This is the lower half of a toy quadcopter's X-shaped body; 50,000 a year. Datum: floor z = 0, centre x = y = 0, tail +y, arms on the diagonals, r from centre; mm.

- Upper shell: seam z = 67; M2 screws from below at r = 50 (faces meet at z = 80) and r = 136.
- Rotor carriers: seat z = 64, M1.7 at r = 122.
- Lamp boards 34 × 8: r = 85, holes 14 either way along the arm, z = 61, shining down.
- Nose lamp board, upright: y = −52.
- Lenses, put in from above: arm windows 16 × 6 at r = 85, flanges on z = 60; nose slit 36 × 3 from z = 68.
- Battery tray: (±20.5, ±13.5), z = 55.
- Switch board: x = 30, y = ±11.4, z = 57; lever y = −4, plug y = 4.6.
- Legs, 24.5° either side of ±x: z = 50, peg 2.4 at r = 42, M1.7 at r = 52, ±4.2 across.
- Camera: (±20.2, 30), z = 46.5.
- Door pins 2.4: y = 60, z = 67, ends x = ±22.
- Pack 58 × 30 × 16, from the tail.

Loads: 6 N sideways on a foot, z = 0; 12 N up at r = 193.

So many seats at fixed heights call for one moulding. ABS gives a tough shell and holds thread-forming screws. Every boss, rib and opening runs along z, so the tool opens without slides.

Walls are 1.1 mm. The arms are deep channels that the upper shell closes into boxes. The belly drops to z = 46.5 as a bay for the pack, with two 0.8 mm rails under it, and widens to 44.6 mm behind for the plugs.

A skid of 6 N, 50 mm below the leg's seat, pulls about 30 N on one leg screw, as the other side bears 10 mm away. Its boss offers about 3.4 mm of full thread, so the shear is under 2 MPa.

The long shell screws sit in 4.2 mm wells, which lets 10 mm screws reach the upper shell. Ribs across the arms stand 2.5 mm above the seam to locate the upper shell, and their notches hold the motor wires. The doorway's mouth is chamfered to press the door's catches inward.

The part in CadQuery (millimetres):

```python
"""Lower shell."""

import math
from functools import cache
import cadquery as cq

ARMS = {"front left": -135, "front right": -45, "rear right": 45, "rear left": 135}
WALL, THIN, DRAFT, PLAY = 1.1, 1.0, 1.0, 0.1
SHELL_CLEAR = 2.2
SHELL_WELL = 4.2
PILOT = 1.35
BOSS = 3.4
SEAM, ARM_END, BAND_W, BAND_PROUD = 67, 143, 3, 0.4
RIM = (57, (68, 20), (106, 13.2), (150, 11))
CREASE = {1: (29, (47, 11), (90, 6.5), (150, 4.5)), -1: (22, (47, 8), (90, 5.5), (150, 3))}
CROWN = {1: ((0, 98), (55, 95.5), (105, 88.5), (150, 84)), -1: ((0, 49), (55, 51), (105, 56), (150, 59.5))}  # (radius, z)
SHOULDER = {1: (0.45, 0.35, 22), -1: (0.25, 0.45, 22)}  # upright share, fullness, slope at the crease
NOSE_NOTCH, NOSE_SLIT, NOSE_SLANT = (41, 4), (36, 3), 30  # each (width at its top, height); their ends slant opposite ways
NOSE_WALL, NOSE_BOARD = -55.2, -52  # y of the nose wall's back and of the lamp board's face
ROOT_SCREW = 50
ROOT_SPLIT = 80
END_SCREW = 136
TONGUE_SCREW = 122
RIB_AT, RIB_TOP, WIRE_NOTCH, WIRE_Z = 108, 69.5, 3.2, 66
BAY_W, BAY_FRONT, BAY_Z = 37.8, -23, 46.5
PORCH_W, PORCH_FRONT, PORCH_REAR = 44.6, 40, 63.4
BAY_FLOOR = BAY_Z + WALL
RAIL_X, RAIL_H = 7, 0.8
BATTERY_FRONT = -15
BATTERY_Z = BAY_FLOOR + RAIL_H
TRAY_Z = 55
TRAY_SCREW = (20.5, 13.5)
JAMB_X, JAMB_FRONT, JAMB_LEAD = 20, 49, (1.2, 2.2)  # the mouth's chamfer presses the barbs in as they swing in sideways
HINGE_Y = 60
HINGE_Z = SEAM
HINGE_PIN = 2.4
HINGE_PLAY = 0.3
PIN_END = 22
PIN_L = 4.3
DOOR_T = 1.5
LAMP_BOARD = (34, 8, 0.8)
LAMP_HOLE = 14
LAMP_PEG = 1.8
LAMP_AT, LAMP_Z, LENS, LENS_Z = 85, 61, (16, 6), 52.8
SWITCH_X = 30
SWITCH_Z = 57
SWITCH_HOLE = 11.4
SWITCH_Y = -4
CAMERA_SOCKET_Y = 4.6
THROW = 2
PANEL_W, PANEL_Y, PANEL_Z, PLUG_WINDOW = 9.4, (-10.4, 9.5), 50, (6, 6.4)
CAP = (4.2, 4.6, 5)
LEG_ANGLE = 24.5
LEG_TOP = 50
LEG_OUTLINE = ((36, 50), (36, 45), (62, 5), (67, 5), (61, 50))
EAR_R = 52
EAR_Y = 4.2
LEG_PEG = 42
LEG_PEG_D = 2.4
PLINTH_W = 7.4
LEG_SCREWS = ((EAR_R, -EAR_Y), (EAR_R, EAR_Y))
DECK_Z = 64
CAMERA_FRONT = 6
CAMERA_EAR = (20.2, 24)
SIDES = (-1, 1)
QUARTERS = [(x, y) for x in SIDES for y in SIDES]


def lean(height, angle=DRAFT):
    return abs(height) * math.tan(math.radians(angle))


def turn(point, angle):
    """A vector turned about the z axis."""
    c, s = math.cos(math.radians(angle)), math.sin(math.radians(angle))
    return cq.Vector(c * point.x - s * point.y, s * point.x + c * point.y, point.z)


def polar(radius, angle):
    return turn(cq.Vector(radius, 0, 0), angle)


def spin(shape, angle):
    """A shape turned about the z axis."""
    return shape.rotate((0, 0, 0), (0, 0, 1), angle)


def group(*shapes):
    return cq.Workplane("XY").newObject(shapes)


def post(d, root, tip, at=(0, 0), draft=0.6):
    """A round boss or core pin from z = root to z = tip, d across at its tip."""
    height = abs(tip - root)
    if draft:
        made = cq.Solid.makeCone(d / 2 + lean(height, draft), d / 2, height)
    else:
        made = cq.Solid.makeCylinder(d / 2, height)
    return made.moved(cq.Location(cq.Plane((*at, root), (1, 0, 0), (0, 0, tip - root))))


def pin(d, mouth, end, at=(0, 0), lead=0.3, draft=0.6):
    """A bore from z = mouth to z = end, d across under the lead-in at its mouth."""
    way = math.copysign(1, end - mouth)
    corners = [(0, mouth), (d / 2 + lead, mouth), (d / 2, mouth + way * lead), (d / 2 - lean(end - mouth, draft), end), (0, end)]
    return cq.Workplane("XZ").polyline(corners).close().revolve(360, (0, 0, 0), (0, 1, 0)).translate((*at, 0)).val()


def pad(xs, ys, root, tip, corner=0, draft=0.6):
    """A drafted rib, pad or window from z = root to z = tip, of the size xs, ys at its tip."""
    more = lean(tip - root, draft)
    outline = cq.Sketch().rect(abs(xs[1] - xs[0]) + 2 * more, abs(ys[1] - ys[0]) + 2 * more)
    if corner:
        outline = outline.vertices().fillet(corner + more)
    plane = cq.Plane((sum(xs) / 2, sum(ys) / 2, root), (1, 0, 0), (0, 0, tip - root))
    return cq.Workplane(plane).placeSketch(outline).extrude(abs(tip - root), taper=draft).val()


def span(size, middle=0):
    return (middle - size / 2, middle + size / 2)


def on_arms(*shapes):
    return [spin(shape, angle) for shape in shapes for angle in ARMS.values()]


def on_legs(*shapes):
    return [spin(shape, base + side * LEG_ANGLE) for shape in shapes for base in (0, 180) for side in SIDES]


def crossing(curve, point, way):
    """Where a plane curve crosses the line through point along way."""
    hand = lambda t: (curve.positionAt(t) - point).cross(way).z
    low, high, first = 0.0, 1.0, hand(0.0)
    for _ in range(30):
        middle = (low + high) / 2
        low, high = (middle, high) if hand(middle) * first > 0 else (low, middle)
    return curve.positionAt(low)


@cache
def bay_curve(waist, *rows):
    """The hollow curve from the end of one front arm to the end of the other."""
    half = [turn(cq.Vector(s, -w, 0), -45) for s, w in rows]
    return cq.Edge.makeSpline([cq.Vector(-p.x, p.y, 0) for p in half[::-1]] + [cq.Vector(0, -waist, 0)] + half)


def crown_curve(side, inset=0.0, plane="XY"):
    points = [(radius, z - side * inset) for radius, z in CROWN[side]]
    return cq.Workplane(plane).spline(points, tangents=[(1, 0), (1, -0.07 * side)])


def crown_z(side, radius):
    return crossing(crown_curve(side).val(), cq.Vector(radius, 0, 0), cq.Vector(0, 1, 0)).y


def half_width(outline, along):
    return -turn(crossing(bay_curve(*outline), polar(along, -45), cq.Vector(1, 1, 0)), 45).y


def flank_section(side, inset, angle):
    """A section of the scoop that forms the flank between two arms, from the seam up to the crease."""
    focus, inward = cq.Vector(0, -RIM[-1][0] * math.sqrt(2), 0), polar(1, 90 + angle)
    rim, crease = (crossing(bay_curve(*outline), focus, inward) for outline in (RIM, CREASE[side]))
    run, rise = (crease - rim).Length, abs(crown_z(side, crease.Length) - SEAM)
    upright, full, slope = SHOULDER[side]
    poles = [(0, 0), (lean(upright * rise, 2.5), upright * rise), (full * run, rise - lean((1 - full) * run, slope)), (run, rise)]
    curve = cq.Edge.makeBezier([cq.Vector(x, y, 0) for x, y in poles])
    spots = [curve.positionAt(k / 8) + turn(curve.tangentAt(k / 8), -90) * inset for k in range(9)]
    spots[0] = spots[0] - curve.tangentAt(0.0) * 0.6
    spots.append(spots[-1] + curve.tangentAt(1.0) * (spots[-1] - spots[-2]).Length)
    far = 30 - (rim - focus).Length
    place = lambda x, y: rim + inward * x + cq.Vector(0, 0, SEAM + side * y)
    corners = [place(*p) for p in ((spots[-1].x, spots[-1].y), (spots[-1].x, 40), (far, 40), (far, spots[0].y), (spots[0].x, spots[0].y))]
    flank = cq.Edge.makeSpline([place(p.x, p.y) for p in spots], parameters=list(range(10)))
    return cq.Wire.assembleEdges([flank, *(cq.Edge.makeLine(a, b) for a, b in zip(corners, corners[1:]))])


def arm_limit(side, along):
    """A square whose sides cross the four arms, with draft from the seam."""
    return spin(pad(span(2 * along), span(2 * along), SEAM - side, SEAM + side * 33), 45)


@cache
def hull(side, inset=0.0, end=ARM_END):
    """The solid body above or below the seam: a shallow dome less four scoops."""
    scoop = cq.Solid.makeLoft([flank_section(side, inset, 44.5 * k / 8) for k in range(-8, 9)])
    body = (
        crown_curve(side, inset, "XZ")
        .lineTo(CROWN[side][-1][0], SEAM)
        .lineTo(0, SEAM)
        .close()
        .revolve(360, (0, 0, 0), (0, 1, 0))
        .intersect(group(arm_limit(side, end - lean(33, 0.6))))
    )
    for k in range(4):
        body = body.cut(group(spin(scoop, 90 * k)))
    return body.solids().val()


def bands(side):
    return hull(side, -BAND_PROUD, ARM_END + PLAY).cut(arm_limit(side, ARM_END - BAND_W)).Solids()


def room(side):
    return hull(side, WALL, ARM_END + 2)


def mid_wall(side):
    return hull(side, WALL / 2, ARM_END + 1)


def slanted(width, top, bottom, slant, ys):
    """A bar from y = ys[0] to ys[1], width across at z = top; its ends slant outward on the way down."""
    half = width / 2 + (top - bottom) * math.tan(math.radians(slant))
    corners = [(-width / 2, top), (width / 2, top), (half, bottom), (-half, bottom)]
    return cq.Workplane("XZ", origin=(0, ys[0], 0)).polyline(corners).close().extrude(ys[0] - ys[1]).val()


def nose_notch(inset=0.0):
    return slanted(NOSE_NOTCH[0] - 2 * inset, SEAM + NOSE_NOTCH[1], SEAM - 1, NOSE_SLANT, (-62, NOSE_WALL + 0.7))


def pin_slots(side):
    """Half of each seat for the door's pins, above (1) or below (-1) the seam."""
    seat = HINGE_PIN + HINGE_PLAY
    return [pad((x * (PIN_END - PIN_L - HINGE_PLAY), x * (PIN_END + HINGE_PLAY)), span(seat, HINGE_Y), HINGE_Z - side, HINGE_Z + side * seat / 2, draft=0) for x in SIDES]


def pin_blocks(tip):
    return [pad((x * (JAMB_X + 0.3), x * (PIN_END + HINGE_PLAY + WALL)), (HINGE_Y - 2.2, HINGE_Y + 2.5), SEAM, tip) for x in SIDES]


def bay(inset=0.0):
    return pad(span(BAY_W - 2 * inset), (BAY_FRONT + inset, PORCH_FRONT + 5), SEAM, BAY_Z + inset, 2 - inset, draft=0.5)


def porch(inset=0.0, rear=PORCH_REAR):
    return pad(span(PORCH_W - 2 * inset), (PORCH_FRONT + inset, rear), SEAM, BAY_Z + inset, 0 if inset else 0.6, draft=0.5)


def plinths(inset=0.0):
    return on_legs(pad((LEG_OUTLINE[0][0] - 1 + inset, LEG_OUTLINE[-1][0] + 1 - inset), span(PLINTH_W - 2 * inset), SEAM - 2 + inset, LEG_TOP + inset, 2.5 - inset))


def doorway():
    """The way between the jambs, flared at its mouth."""
    flare = JAMB_LEAD[0] / JAMB_LEAD[1]
    half = [(JAMB_X, JAMB_FRONT - 1), (JAMB_X, PORCH_REAR - JAMB_LEAD[1]), (JAMB_X + JAMB_LEAD[0] + flare, PORCH_REAR + 1)]
    outline = lambda z: cq.Wire.makePolygon([cq.Vector(side * (x + lean(z - BAY_FLOOR, 0.5)), y, z) for side in SIDES for x, y in half[::side]], close=True)
    return cq.Solid.makeLoft([outline(BAY_FLOOR), outline(SEAM + 1)], True)


def lens_window(grow=0.0, root=LENS_Z - 2, tip=LAMP_Z - THIN):
    return pad(span(LENS[0] + 2 * grow, LAMP_AT), span(LENS[1] + 2 * grow), root, tip, LENS[1] / 2 - 0.5 + grow)


def switch_panel(inset=0.0):
    return pad(span(PANEL_W - 2 * inset, SWITCH_X), (PANEL_Y[0] + inset, PANEL_Y[1] - inset), SWITCH_Z + inset, PANEL_Z + inset, 1.6 - inset)


def screw_wells(grow=0.0):
    return on_arms(post(SHELL_WELL + 2 * grow, 47, ROOT_SPLIT - 1.5 + grow, (ROOT_SCREW, 0)), post(SHELL_WELL + 2 * grow, 55, DECK_Z - 1.2 + grow, (END_SCREW, 0)))


floor = lambda along: crown_z(-1, along) + WALL / 2
rib_half = half_width(RIM, RIB_AT) - WALL - 0.4
nose_foot, slit_z = SEAM - 2, SEAM + NOSE_NOTCH[1] - NOSE_SLIT[1]

shell = cq.Workplane(obj=hull(-1))
shell = shell.union(group(
    *bands(-1), bay(), porch(), *pin_blocks(SEAM - 3), *plinths(), switch_panel(),
    *on_legs(*[post(BOSS, SEAM - 2, LEG_TOP, at) for at in LEG_SCREWS])))
shell = shell.union(group(*[post(BOSS, 56, BAY_Z, (side * CAMERA_EAR[0], CAMERA_FRONT + CAMERA_EAR[1])) for side in SIDES]))
shell = shell.cut(group(room(-1)))

# Inside: jambs, hollows, ribs and bosses; then the wells, holes and slots
shell = shell.union(group(*[pad((side * (JAMB_X - 0.2), side * (PORCH_W / 2 - 0.4)), (JAMB_FRONT, HINGE_Y), BAY_FLOOR, SEAM, draft=0.5) for side in SIDES]))
shell = shell.cut(group(bay(WALL), porch(WALL, JAMB_FRONT - 0.1), *plinths(WALL), switch_panel(WALL), doorway()))
standing = [
    *on_arms(pad(span(THIN, RIB_AT), span(40), 50, SEAM + 1), pad((ARM_END - 1.8, ARM_END - 0.7), span(40), 55, DECK_Z), lens_window(THIN)),
    *[post(BOSS, 45, TRAY_Z + 0.5, (side * CAMERA_EAR[0], CAMERA_FRONT + CAMERA_EAR[1])) for side in SIDES],
    *[post(BOSS, 45, SWITCH_Z, (SWITCH_X, side * SWITCH_HOLE)) for side in SIDES],
    *[post(BOSS, 45, TRAY_Z, (x * TRAY_SCREW[0], y * TRAY_SCREW[1])) for x, y in QUARTERS],
    *[pad((side * (RIM[0] - 4), side * (RIM[0] - WALL - 0.3)), span(THIN), 58, SEAM + 1) for side in SIDES],
    *[pad((side * (LAMP_BOARD[0] / 2 - 1.6), side * (LAMP_BOARD[0] / 2 + 1.3)), (NOSE_WALL + 1.2, NOSE_BOARD + 2.2), 55, SEAM + 1) for side in SIDES],
    pad(span(NOSE_NOTCH[0] + 4.4), (NOSE_WALL - WALL, NOSE_WALL), 60, SEAM + 1),
]
shell = shell.union(group(*[piece.intersect(mid_wall(-1)) for piece in standing]))
shell = shell.union(group(*on_legs(*[post(BOSS - 0.2, LEG_TOP + WALL / 2, LEG_TOP + 6.7, at) for at in LEG_SCREWS])))
shell = shell.union(group(*on_arms(pad(span(THIN - 0.05, RIB_AT), span(2 * rib_half), SEAM, RIB_TOP))))
shell = shell.union(group(*[pad((side * (RIM[0] - 3.9), side * (RIM[0] - WALL - 0.4)), span(THIN - 0.05), SEAM, RIB_TOP) for side in SIDES]))
shell = shell.union(group(*[
    pad((side * (LAMP_BOARD[0] / 2 - 1.5), side * (LAMP_BOARD[0] / 2 + 1.2)), (NOSE_WALL + 1.3, NOSE_BOARD + 2.1), SEAM, slit_z + 2) for side in SIDES]))
shell = shell.union(group(
    pad(span(2 * NOSE_NOTCH[0]), (NOSE_WALL - WALL + 0.05, NOSE_WALL - 0.05), SEAM, SEAM + NOSE_NOTCH[1] - PLAY, draft=0.5).intersect(nose_notch(0.25))))
shell = shell.union(group(*[pad(span(THIN, side * RAIL_X), (BATTERY_FRONT, HINGE_Y - DOOR_T / 2 - PLAY), BAY_FLOOR, BATTERY_Z) for side in SIDES]))
shell = shell.union(group(*on_arms(
    post(SHELL_WELL + 2 * THIN, floor(ROOT_SCREW), ROOT_SPLIT, (ROOT_SCREW, 0)),
    post(SHELL_WELL + 2 * THIN, floor(END_SCREW) + 0.3, DECK_Z, (END_SCREW, 0)),
    post(BOSS, floor(TONGUE_SCREW), DECK_Z, (TONGUE_SCREW, 0)),
    *[post(BOSS, floor(LAMP_AT + side * LAMP_HOLE), LAMP_Z, (LAMP_AT + side * LAMP_HOLE, 0)) for side in SIDES])))
shell = shell.union(group(*on_arms(post(LAMP_PEG, LAMP_Z, LAMP_Z + 1.5, (LAMP_AT - LAMP_HOLE, 0)))))
shell = shell.cut(group(*screw_wells(), *on_arms(lens_window(0, LENS_Z - 3, LAMP_Z))))
shell = shell.cut(group(
    *on_arms(
        post(SHELL_CLEAR, ROOT_SPLIT - 2, ROOT_SPLIT + 1, (ROOT_SCREW, 0), 0),
        post(SHELL_CLEAR, DECK_Z - 2, DECK_Z + 1, (END_SCREW, 0), 0),
        pin(PILOT, DECK_Z, floor(TONGUE_SCREW) + 0.3, (TONGUE_SCREW, 0)),
        pin(PILOT, LAMP_Z, floor(LAMP_AT + LAMP_HOLE) + 0.3, (LAMP_AT + LAMP_HOLE, 0)),
        pad(span(4, RIB_AT), span(WIRE_NOTCH), RIB_TOP + 1, WIRE_Z - 0.7)),
    *on_legs(
        *[pin(PILOT, LEG_TOP, LEG_TOP + 5.6, at) for at in LEG_SCREWS],
        post(LEG_PEG_D + PLAY, LEG_TOP - 1, LEG_TOP + 2, (LEG_PEG, 0), 0)),
    *[pin(PILOT, TRAY_Z, 50.4, (x * TRAY_SCREW[0], y * TRAY_SCREW[1])) for x, y in QUARTERS],
    *[pin(PILOT, SWITCH_Z, SWITCH_Z - 4.5, (SWITCH_X, side * SWITCH_HOLE)) for side in SIDES],
    *[pin(PILOT, BAY_Z, TRAY_Z - 0.7, (side * CAMERA_EAR[0], CAMERA_FRONT + CAMERA_EAR[1])) for side in SIDES],
    pad(span(CAP[0] + 0.6, SWITCH_X), span(CAP[1] + THROW + 0.8, SWITCH_Y), PANEL_Z - 1, PANEL_Z + 1.5, 0.6, draft=0),
    pad(span(PLUG_WINDOW[0], SWITCH_X), span(PLUG_WINDOW[1], CAMERA_SOCKET_Y), PANEL_Z - 1, PANEL_Z + 1.5, 0.6, draft=0),
    *pin_slots(-1),
    slanted(NOSE_SLIT[0], slit_z + NOSE_SLIT[1], slit_z, -NOSE_SLANT, (NOSE_WALL - 2, NOSE_WALL + 0.5)),
    pad(span(LAMP_BOARD[0] + 2 * PLAY), (NOSE_BOARD, NOSE_BOARD + 1), SEAM + 6, nose_foot)))

result = shell
```
